- Fairing on the left shoulder of a robot's metal cover; it also guides a sliding lid over a wiring box.
- Datum: cover's centre line, rear end and tray top; x outward, y forward, z up, in mm.
- The tray reaches x 277; its rear corner is cut off from x 249 to y 20. Inward, a sloping wall runs from x 167 at z 0 to x 63 at z 142.
- M6 threaded posts stand under the tray at (255, 184) and (255, 261).
- A guard hoop stands on 28 mm spacers at (256, 36) and (256, 134), its feet's undersides at z 20. Leads pass at (256, 78).
- The 2 mm lid covers x 140 to 226 up to y 266, rising from z 18.5 to 62.7 inward. It overlaps by 4 and leaves backward.
- The next fairing begins at y 292.
- Spray, heat from fires, hands.
- 40 a year.

Slopes, grooves, bosses and a cut corner meet in one piece, and 40 a year would never repay a mould. Printing it in PA12 powder gives all of them at once; paint follows.

The outer part is a plinth, hollowed from below to a 3 mm skin, which thins to 2 mm along the rounded outer edge. Its top lies at z 19.3, so the hoop's feet pass 0.7 mm above and their load goes down the spacers, through 29 mm holes. A 14 mm hole passes the leads. Two 20 mm bosses take the M6 screws, whose heads seat 10 mm above the tray.

From the plinth the top slopes up to the wall at 27°. The lid's bay is open to the rear, with grooves 2.6 mm high along both sides and the front.

The rail between bay and wall is the weak place. It is a triangle of about 31 × 26 mm, 266 long and held only at its front end. It stands 1.5 mm off the metal wall, which stops it if someone leans on it. How the pad bears heat has to be tested.

The part in FreeCAD (millimetres):

```python
"""Left rear pad, in the robot's frame: x to its right, so outward is -x here. The brief's y 0 is y -506 here, and its z 0 is z 430."""

import FreeCAD as App
import Part
from FreeCAD import Vector

Y, Z = Vector(0, 1, 0), Vector(0, 0, 1)
CLEAR = {3: 3.4, 4: 4.5, 5: 5.5, 6: 6.6, 8: 9, 10: 11, 12: 13.5, 16: 18}  # ISO 273 medium, but M16 has 0.5 more

RIM_Z = 362
RIM_T = 8
GASKET_GAP = 2
DECK_T = 6
DECK_UNDER = RIM_Z + RIM_T + GASKET_GAP
DECK_Z = DECK_UNDER + DECK_T
COVER_T = 2
TRAY_HALF, TRAY_LEAN, COVER_REAR, COVER_FOOT = 280, 3, -506, DECK_Z + 0.5
CORNER_X, CORNER_Y = 252, -486  # the tray's rear corners are cut off from this x on its end to this y on its wall
SPINE_Z = 572
SPINE_HALF = 63
SPINE_FOOT = 205
COVER_SCREWS = [(240, -125), (240, -185), (255, -245), (255, -322)]
STANDOFF_L, PAD_SEAT, PAD_SEAM, PAD_WALL = 50, 10, -216, 3  # stand-offs and walls
TRAY_UNDER = DECK_Z + STANDOFF_L
PAD_EDGE_R = 1  # the rear pads' thin edges along the spine
LID_X, LID_FRONT, LID_SUNK, LID_EDGE, LID_PLAY = (140, 226), -240, 2.5, 4, 0.3  # each lid slides out backward in two grooves
HOOP_X = 256
HOOP_Y = -428
HOOP_BOLTS, HOOP_SPACER_L, HOOP_SPACER_D, HOOP_FOOT_T = [(HOOP_X, -470), (HOOP_X, -372)], 72, 28, 10
HOOP_Z = DECK_Z + HOOP_SPACER_L + HOOP_FOOT_T


def prism(points, y0, y1):
    """A solid from y0 to y1 with corners (x, z)."""
    corners = [Vector(x, y0, z) for x, z in points]
    return Part.Face(Part.makePolygon(corners + corners[:1])).extrude(Y * (y1 - y0))


def slab(xs, ys, zs):
    return Part.makeBox(xs[1] - xs[0], ys[1] - ys[0], zs[1] - zs[0], Vector(xs[0], ys[0], zs[0]))


def rod(d, x, y, z0, z1):
    return Part.makeCylinder(d / 2, z1 - z0, Vector(x, y, z0))


def flank(a, b):
    """The normal of the facet through two points (x, z), the lower first."""
    return Vector(b[1] - a[1], 0, a[0] - b[0]).normalize()


def along_y(edge):
    a, b = edge.Vertexes[0].Point, edge.Vertexes[-1].Point
    return abs(a.x - b.x) < 1e-4 and abs(a.z - b.z) < 1e-4 and abs(a.y - b.y) > 1


def spine_x(z):
    return SPINE_FOOT + (SPINE_HALF - SPINE_FOOT) * (z - DECK_Z) / (SPINE_Z - DECK_Z)


TRAY_TOP = TRAY_UNDER + COVER_T
SPINE_FLANK = flank((spine_x(TRAY_TOP), TRAY_TOP), (SPINE_HALF, SPINE_Z))
TRAY_CORNER = [Vector(CORNER_X, COVER_REAR, COVER_FOOT), Vector(TRAY_HALF - COVER_T, CORNER_Y, COVER_FOOT),
               Vector(TRAY_HALF - COVER_T - TRAY_LEAN, CORNER_Y, TRAY_TOP)]  # the inside of the right one
PLINTH_Z = HOOP_Z - HOOP_FOOT_T - 0.7
PLINTH = [(TRAY_HALF - 6, PLINTH_Z), (230, PLINTH_Z), (100, 516)]

y0, y1, inner, outer = COVER_REAR, PAD_SEAM - 2, LID_X[1] + 8, TRAY_HALF - 6 - PAD_WALL

# The right pad's outline, which ends 1.5 off the spine
spine_foot = Vector(spine_x(TRAY_TOP) + 1.5 / SPINE_FLANK.x, 0, TRAY_TOP)
slope_foot, slope_top = [Vector(x, 0, z) for x, z in PLINTH[1:]]
slope = slope_top - slope_foot
tip = slope_foot + slope * ((spine_foot - slope_foot).dot(SPINE_FLANK) / slope.dot(SPINE_FLANK))
pad = prism([(TRAY_HALF - 5, TRAY_TOP), *PLINTH[:2], (tip.x, tip.z), (spine_foot.x, TRAY_TOP)], y0, y1)
pad = pad.makeFillet(6, [e for e in pad.Edges if along_y(e)
                         and abs(e.CenterOfMass.z - PLINTH_Z) < 1e-3])

# Hollowed from below, with a boss for each screw
screws = [(x, y) for x, y in COVER_SCREWS if y0 < y < y1]
room = slab((inner, outer), (CORNER_Y, y1 - PAD_WALL), (TRAY_TOP, PLINTH_Z - PAD_WALL))
for x, y in screws:
    room = room.cut(rod(20, x, y, TRAY_TOP - 1, PLINTH_Z))
pad = pad.cut(room)
for x, y in screws:
    pad = pad.cut(rod(CLEAR[6], x, y, TRAY_TOP - 1, SPINE_Z))
    pad = pad.cut(rod(13, x, y, TRAY_TOP + PAD_SEAT, SPINE_Z))

# The lid's bay, and the thin edges along the spine
pad = pad.cut(slab(LID_X, (y0, LID_FRONT), (TRAY_TOP, SPINE_Z)))
pad = pad.makeFillet(PAD_EDGE_R, [e for e in pad.Edges if along_y(e)
                                  and abs((e.CenterOfMass - spine_foot).dot(SPINE_FLANK)) < 1e-3
                                  and e.CenterOfMass.z > TRAY_TOP + 1])

# The lid's grooves
lid_normal = flank(*PLINTH[1:])
lid_across = Vector(-lid_normal.z, 0, lid_normal.x)
lid_origin = slope_foot - lid_normal * LID_SUNK  # on the right lid's top
v0, v1 = sorted((x - lid_origin.x) / lid_across.x for x in LID_X)
v0, v1 = v0 - LID_EDGE - LID_PLAY, v1 + LID_EDGE + LID_PLAY
w0, w1 = -COVER_T - LID_PLAY, LID_PLAY
groove = [lid_origin + lid_across * v + lid_normal * w for v, w in ((v0, w0), (v1, w0), (v1, w1), (v0, w1))]
pad = pad.cut(prism([(p.x, p.z) for p in groove], y0, LID_FRONT + LID_EDGE + LID_PLAY))

# Holes for the hoop
for x, y in HOOP_BOLTS:
    pad = pad.cut(rod(HOOP_SPACER_D + 1, x, y, TRAY_TOP - 10, SPINE_Z))
pad = pad.cut(rod(14, HOOP_X, HOOP_Y, TRAY_TOP - 10, SPINE_Z))

# The rear corner is cut off 1 outside the tray corner's inside
a, b, c = TRAY_CORNER
corner_normal = (b - a).cross(c - a).normalize()
pad = pad.cut(Part.makeCylinder(150, 100, a + corner_normal, corner_normal))

result = pad.mirror(Vector(0, 0, 0), Vector(1, 0, 0))
Part.show(result)
```
